Battery plugs on a drone get pushed in by feel, often with cold hands. This cap closes the rear of the electronics bay and steers the plug into its socket.

Measured from the midpoint between the two rear standoffs, on the bay's floor, with y to the rear:

- standoffs 6 mm in diameter and 37 mm tall at x = ±20, between floor and upper plate, which both end at y = 5;
- side walls that end in hollows of 5.0 mm radius around the standoffs;
- a plug 26 mm wide and 14 mm high, centred at x = 0, z = 26.9, whose nose, 23.6 x 11.6 mm and 17 mm long, enters the socket at y = 8.3;
- the socket's body, as wide and high as the plug and in line with it, fixed under the upper plate from y = -15.7 to 8.3;
- no screws of its own, and removable once the floor is off;
- outdoor use, -10 to 45 °C;
- 60 a year.

I print the cap in PA12 as a hollow wedge, which saves a mould for 60 pieces. Sleeves 9.4 mm across, with 6.4 mm bores for the 6 mm standoffs, hold it without screws. With the floor off, it slides away downward.

The plug's opening is 27.2 mm wide, so it has 0.6 mm on each side. It is open at the top and reaches 17.7 mm down from the plate. The plug's lower face is 17.1 mm down, which leaves 0.6 mm there as well. The rear face slopes out to 16 mm behind the standoffs, and at the opening's lower edge it is still nearly 14 mm behind them. That edge is about 5.5 mm behind the socket's mouth, so the plug's nose passes it first, with 1.8 mm of play, and is roughly lined up sideways and from below before it enters the socket. Nothing keeps it from coming in too high, since the plate ends 3.3 mm short of the socket's mouth: that is left to the hand.

Inside, the cap is hollow over the middle 32 mm, with a floor skin of 1.8 mm. The sides stay solid around the sleeves. Its top skin and its sleeves end 0.3 mm under the plate, at 36.7 mm. At 37 mm, like the standoffs, a sleeve printed 0.2 mm too long holds the floor off its standoff until the screw squashes it. The cap can rise by that 0.3 mm, which still leaves 0.3 mm under the plug.

The part in FreeCAD (millimetres):

```python
"""Tail cap. z = 0 is the bay's floor; y counts from the drone's middle, so the rear standoffs stand at y = 129."""

import FreeCAD as App
import Part
from FreeCAD import Vector

BAY_H = 37
END_POST = (20, 129)
SLEEVE_D, SLEEVE_BORE, WALL_T = 9.4, 6.4, 1.8
PRINT_PLAY = 0.3  # printed skins and sleeves end this far short of what they meet, so that the floor seats on the standoffs
END_Y = END_POST[1] + 5
BELLY_W = 33
TAIL_Y, TAIL_Z = 145, 15
FOOT_GAP = 4
PDB_T = 2.4
QS8_W = 26
QS8_H = 14
QS8_AXIS = 3.7


def sleeve_bore():
    bore = Part.makeCylinder(SLEEVE_BORE / 2, BAY_H)
    lead_in = Part.makeCone(SLEEVE_BORE / 2, SLEEVE_BORE / 2 + 0.5, 0.5, Vector(0, 0, BAY_H - PRINT_PLAY - 0.5))
    return bore.fuse(lead_in)


def headroom():
    """What a printed skin leaves free under the upper plate."""
    return Part.makeBox(4 * BELLY_W, 4 * END_Y, 2 * PRINT_PLAY, Vector(-2 * BELLY_W, -2 * END_Y, BAY_H - PRINT_PLAY))


def prism(points, half_width):
    """A (y, z) outline, extruded to both sides of x = 0."""
    corners = [Vector(-half_width, py, pz) for py, pz in points]
    face = Part.Face(Part.makePolygon(corners + corners[:1]))
    return face.extrude(Vector(2 * half_width, 0, 0))


x, y = END_POST
cap = prism([(y, 0), (END_Y, 0), (TAIL_Y, TAIL_Z), (END_Y, BAY_H), (y, BAY_H)], x + 2.5)
cap = cap.cut(prism([(y, WALL_T), (END_Y - 1, WALL_T), (TAIL_Y - 2.3, TAIL_Z), (END_Y - 1, BAY_H - WALL_T - PRINT_PLAY), (y, BAY_H - WALL_T - PRINT_PLAY)], x - 4))
cap = cap.cut(headroom())

# the sleeves' seams are turned to +y, into the side walls
sleeve = Part.makeCylinder(SLEEVE_D / 2, BAY_H - PRINT_PLAY).rotated(Vector(0, 0, 0), Vector(0, 0, 1), 90)
posts = [Vector(x, y, 0), Vector(-x, y, 0)]
cap = cap.multiFuse([sleeve.translated(p) for p in posts]).removeSplitter()
for p in posts:
    cap = cap.cut(sleeve_bore().translated(p))

plug_h = FOOT_GAP + PDB_T + QS8_AXIS + QS8_H / 2 + 0.6
plug_w = QS8_W + 1.2
cap = cap.cut(Part.makeBox(plug_w, 50, plug_h, Vector(-plug_w / 2, y - 25, BAY_H - plug_h)))  # guides the battery plug

result = cap.removeSplitter()
Part.show(result)
```
